- Front blade of a toy bulldozer; rises and falls as the toy rolls. Datum: pivot axis, on the centreline.
- Pivot: a 2 mm steel shaft, 36 mm long, inside a round nose of 3.5 mm radius. Two slots, 3.2 mm wide, open the nose 14.7 mm to either side.
- Cam: a disc of 4.2 mm radius, 3 mm wide, on the centreline, turning 1.85 mm off-centre about an axle 14 mm behind the pivot and 2 mm above. It can only push down.
- Body floor: 6.8 mm below the pivot. Ground: 12.5 mm below.
- Front edge: at most 35 mm ahead of the pivot, moving at least 6 mm, never touching the ground, and returning by itself.
- Loads: 5 g of scraps, or a finger's 10 N, on the front edge.
- 60,000 a year.

The cam only pushes down, so the part is a rocker. A tail bar runs under the cam, two arms pass through the nose on the shaft, and the heavier blade in front brings it back.

The lip is 30 mm ahead. With the bar's face 2.83 mm below the pivot, the cam swings the blade from 5° up to 10° down. The lip moves almost 8 mm and the lowest edge stays 2.4 mm off the ground. The bar's underside slopes by 8°, so a blade lifted by hand comes to rest flat on the body's floor.

A 10 N finger bends each arm, about 2.5 x 3.7 mm, to 25 MPa ahead of its eye. The cam then holds the tail bar with 25 N at mid-span, which gives about 35 MPa. Moulded ABS yields at about 40 MPa, so the bar has to be tested.

The blade itself is a hollow wedge, open below, with 1.5 mm walls and a crowned top with 18 dimples. Ribs of 0.9 mm carry the arms on underneath it.

The model, in FreeCAD:

```python
"""Blade. It points to -X; the origin lies on the ground, on the centreline, 58 mm behind the pivot and 12.5 mm below it."""

import math
import FreeCAD as App
import Part
from FreeCAD import Vector

WALL = 1.2
DRAFT = 2  # outer skins
RIB_DRAFT = 0.6  # ribs, bosses and bores
RIB_LEAN = math.tan(math.radians(RIB_DRAFT))
FAR = 120  # beyond every piece
TYRE_R = 14.5
AXLE_Z = TYRE_R
SEAT_D = 2.2
SEAM_Z = 12.5
FLOOR_Z = 4.5
PIVOT_X, PIVOT_Z = -58, SEAM_Z
BLADE_Y, BLADE_FOOT, BLADE_BACK, BLADE_WALL = 26.8, 7, -64.7, 1.5
BLADE_TOP = [(-88, 9.2), (-76, 15), (-64.5, 17.8)]  # the crowned face, from the lip back
BLADE_LIP = [(-88, 8), (-84.5, BLADE_FOOT)]
DIMPLE_XS, DIMPLE_PITCH, DIMPLE_COUNT, DIMPLE_R, DIMPLE_L, DIMPLE_DEPTH = (-76.2, -72.2, -68.2), 8.4, 6, 2, 3, 0.55
ARM_Y = 14.7
ARM_T = 2.6
ARM_H = 3.7
ARM_EYE_R = 2.5
BLADE_RIB_T = 0.9
CAM_R = 4.2
CAM_THROW = 1.85
CAM_PHASE = -20
TAIL_X, BLADE_LIFT = (-49, -41), 8  # the bar under the cam, and the lift by hand at which it lies flat on the body's floor
TAIL_Z = AXLE_Z + CAM_THROW * math.sin(math.radians(CAM_PHASE)) - CAM_R


def rib(x0, x1, y0, y1, tip, root):
    """A wall or block of these sizes at its tip, drafted toward its root."""
    outlines = []
    for z, grow in ((tip, 0), (root, abs(root - tip) * RIB_LEAN)):
        a, b, c, d = x0 - grow, x1 + grow, y0 - grow, y1 + grow
        outlines.append(Part.makePolygon([Vector(a, c, z), Vector(b, c, z), Vector(b, d, z), Vector(a, d, z), Vector(a, c, z)]))
    return Part.makeLoft(outlines, True, True)


def across(points, y0, y1):
    """A side profile (x, z), drawn out from y0 to y1."""
    corners = [Vector(x, y0, z) for x, z in points]
    return Part.Face(Part.makePolygon(corners + corners[:1])).extrude(Vector(0, y1 - y0, 0))


def drafted_block(x0, x1, y, radius, z, height):
    """A block with rounded corners, from -y to y, drafted inward from its foot."""
    up = Vector(0, 0, height)
    head_radius = radius - height * math.tan(math.radians(DRAFT))
    centres = [Vector(x1 - radius, y - radius, z), Vector(x0 + radius, y - radius, z),
               Vector(x0 + radius, radius - y, z), Vector(x1 - radius, radius - y, z)]
    outward = [Vector(1, 0, 0), Vector(0, 1, 0), Vector(-1, 0, 0), Vector(0, -1, 0)]
    faces = []
    for k in range(4):
        foot, head = outward[k] * radius, outward[k] * head_radius + up
        last, centre = centres[k - 1], centres[k]
        faces.append(Part.Face(Part.makePolygon([last + foot, centre + foot, centre + head, last + head, last + foot])))
        faces.append(Part.makeLine(centre + foot, centre + head).revolve(centre, Vector(0, 0, 1), 90))
    for r, rise in ((radius, Vector(0, 0, 0)), (head_radius, up)):
        edges = []
        for k in range(4):
            last, centre = centres[k - 1] + rise, centres[k] + rise
            start, end = outward[k] * r, outward[(k + 1) % 4] * r
            edges.append(Part.makeLine(last + start, centre + start))
            edges.append(Part.Arc(centre + start, centre + (start + end) * math.sqrt(0.5), centre + end).toShape())
        faces.append(Part.Face(Part.Wire(edges)))
    shell = Part.makeShell(faces)
    shell.sewShape()
    return Part.makeSolid(shell)


def blade_underside():
    """The side profile of the blade's lower edges, from the lip to the tail."""
    lift = math.radians(BLADE_LIFT)
    sole = [(x, PIVOT_Z + (FLOOR_Z + WALL - PIVOT_Z) / math.cos(lift) + (x - PIVOT_X) * math.tan(lift)) for x in TAIL_X]
    return [*BLADE_LIP, (BLADE_BACK, BLADE_FOOT), (BLADE_BACK + 1, PIVOT_Z - ARM_H / 2), (PIVOT_X - 2.4, PIVOT_Z - ARM_H / 2), (PIVOT_X - 1, PIVOT_Z - ARM_EYE_R),
            (PIVOT_X + 2, PIVOT_Z - ARM_EYE_R), (TAIL_X[0] - 2, TAIL_Z - 1.1), *sole]


def wedge(wall=0):
    """The blade's body; with a wall, the room under it."""
    top = [Vector(x, -FAR, z - wall * 1.08) for x, z in BLADE_TOP]
    lip = BLADE_LIP[1][0] + wall if wall else BLADE_LIP[0][0] + 0.2
    block = drafted_block(lip, BLADE_BACK - wall, BLADE_Y - wall, 2.2 - wall, BLADE_FOOT - 1, 14)
    sides = Part.makePolygon([top[-1], Vector(top[-1].x, -FAR, 0), Vector(top[0].x, -FAR, 0), top[0]])
    profile = Part.Face(Part.Wire([Part.Arc(*top).toShape(), *sides.Edges]))
    solid = block.common(profile.extrude(Vector(0, 2 * FAR, 0)))
    if not wall:
        crown = max((f for f in solid.Faces if isinstance(f.Surface, Part.Cylinder)), key=lambda f: f.Area)
        solid = solid.makeFillet(0.9, crown.Edges)
    return solid


underside, arc = blade_underside(), Part.Circle(*[Vector(x, 0, z) for x, z in BLADE_TOP])
root, top = BLADE_BACK - 0.8, PIVOT_Z + ARM_H / 2
arms = across([(root, BLADE_FOOT), *underside[2:], (TAIL_X[1], TAIL_Z + 0.7), (TAIL_X[0], TAIL_Z + 1), (PIVOT_X + 1, PIVOT_Z + ARM_EYE_R - 0.2),
               (PIVOT_X - 1, PIVOT_Z + ARM_EYE_R - 0.2), (PIVOT_X - 2.4, top), (root, top)], -FAR, FAR)
pivot = Vector(PIVOT_X, -FAR, PIVOT_Z)
arms = arms.fuse(Part.makeCylinder(ARM_EYE_R - 0.05, 2 * FAR, pivot, Vector(0, 1, 0)))
arms = arms.cut(Part.makeCylinder(SEAT_D / 2, 2 * FAR, pivot, Vector(0, 1, 0)))
arms = arms.cut([rib(-FAR, 0, y0, y1, BLADE_FOOT - 0.5, top + 2) for y0, y1 in
                 ((-FAR - 1, -ARM_Y - ARM_T / 2), (ARM_T / 2 - ARM_Y, ARM_Y - ARM_T / 2), (ARM_Y + ARM_T / 2, FAR + 1))])

centre, radius = arc.Center, arc.Radius + DIMPLE_R - DIMPLE_DEPTH
reach = DIMPLE_L / 2 + DIMPLE_R
rounding = DIMPLE_R - 0.1
flat = reach - rounding
mid = rounding * math.sqrt(0.5)
dimple_profile = Part.Wire([
    Part.Arc(Vector(0, -reach, 0.1), Vector(0, -flat - mid, 0.1 + mid), Vector(0, -flat, DIMPLE_R)).toShape(),
    Part.makeLine(Vector(0, -flat, DIMPLE_R), Vector(0, flat, DIMPLE_R)),
    Part.Arc(Vector(0, flat, DIMPLE_R), Vector(0, flat + mid, 0.1 + mid), Vector(0, reach, 0.1)).toShape(),
    *Part.makePolygon([Vector(0, reach, 0.1), Vector(0, reach, 0), Vector(0, -reach, 0), Vector(0, -reach, 0.1)]).Edges,
])
dimple = Part.Face(dimple_profile).revolve(Vector(0, 0, 0), Vector(0, 1, 0), 360)

blade = wedge()
blade = blade.cut([wedge(BLADE_WALL), across([(-FAR, 0), (-FAR, underside[0][1]), *underside[:3], (0, BLADE_FOOT), (0, 0)], -FAR, FAR)])
blade = blade.cut([dimple.translated(Vector(x, (k - (DIMPLE_COUNT - 1) / 2) * DIMPLE_PITCH, centre.z + math.sqrt(radius ** 2 - (x - centre.x) ** 2)))
                   for x in DIMPLE_XS for k in range(DIMPLE_COUNT)])
blade = blade.fuse(arms).removeSplitter()
blade = blade.fuse([wedge(BLADE_WALL - 0.5).common(rib(-FAR, 0, y - BLADE_RIB_T / 2, y + BLADE_RIB_T / 2, BLADE_FOOT + 0.5, BLADE_TOP[-1][1]))
                    for y in (-ARM_Y, ARM_Y)]).removeSplitter()
blade = blade.fuse(across([*underside[-2:], (TAIL_X[1], TAIL_Z), (TAIL_X[0], TAIL_Z)], -ARM_Y, ARM_Y)).removeSplitter()

result = blade
Part.show(result)
```
